This is the upright at each end of the moving planting head. It ties a cross beam, a bending arm and the guide rollers together.

Heights are from the arm's pivot axis, which runs fore and aft through the upright's centre line. The pivot sits in a steel bush of 22.2 mm outside diameter. On the outer side two roller studs, 15.8 mm in diameter, stand at +50 and +270. On the inner side, the cross beam's sleeve, 44.45 mm square, is welded on at +228.

The arm passes up to 1,250 N vertically, 62 mm behind the centre line. Sideways thrust at the pivot is taken there by a separate roller, held in two 3 mm lugs that are welded on the upright's outer face.

A fixed channel's mouth is 21 mm outboard of the centre line. With the head up, a beam lies at +354. Outdoor use in mud, 120 a year.

Everything attaches to flat faces at right angles, so square tube suits: 38.1 mm S235 with a 2.7 mm wall, sawn to 320 mm. Its outer face lies 19 mm from the centre line and clears the channel's mouth by 2 mm.

The arm's 1,250 N on 62 mm makes 78 N m. The weakest section is at the pivot, where a 22.5 mm hole cuts the front and rear walls. The modulus there is about 2,000 mm³, so the stress is 39 MPa. The hole goes right through, so the bush is held in both walls and can be welded at each.

Two 16 mm holes, in the outer wall only, locate the roller studs for welding. The tube runs 25 mm past the pivot and 25 mm past the upper stud. That leaves nearly 14 mm of wall below the bush, and 59 mm to the beam above.

The model, in CadQuery:

```python
"""Slider. The roller studs stand in its +x side, which is the outer one; the arm's bush runs through it.
Origin: the middle of the tube's foot, 25 below the pivot's axis. SLIDER_FOOT, SLIDER_TOP, ROLLER_ZS and ARM_Z are heights above the ground, with the head up."""

import cadquery as cq

CORNER = 3.5
BEAM = 38.1
SLEEVE_WALL = 2.7
LARGE_PIN = 16
BUSH_HOLE = 22.5
SLIDER_FOOT = 855
SLIDER_TOP = 1175
ROLLER_ZS = (930, 1150)
ARM_Z = 880


def box_tube(length, w, h, wall):
    """Rectangular tube from the origin along z."""
    outer = cq.Workplane("XY").rect(w, h).extrude(length).edges("|Z").fillet(max(CORNER, wall + 1))
    inner = (
        cq.Workplane("XY")
        .rect(w - 2 * wall, h - 2 * wall)
        .extrude(length)
        .edges("|Z")
        .fillet(max(CORNER - wall, 1))
    )
    return outer.cut(inner)


result = (
    box_tube(SLIDER_TOP - SLIDER_FOOT, BEAM, BEAM, SLEEVE_WALL)
    .copyWorkplane(cq.Workplane("YZ", origin=(BEAM / 2, 0, 0)))
    .pushPoints([(0, z - SLIDER_FOOT) for z in ROLLER_ZS])
    .hole(LARGE_PIN, 5)
    .copyWorkplane(cq.Workplane("XZ", origin=(0, -BEAM / 2, 0)))
    .pushPoints([(0, ARM_Z - SLIDER_FOOT)])
    .hole(BUSH_HOLE, BEAM)
)
```
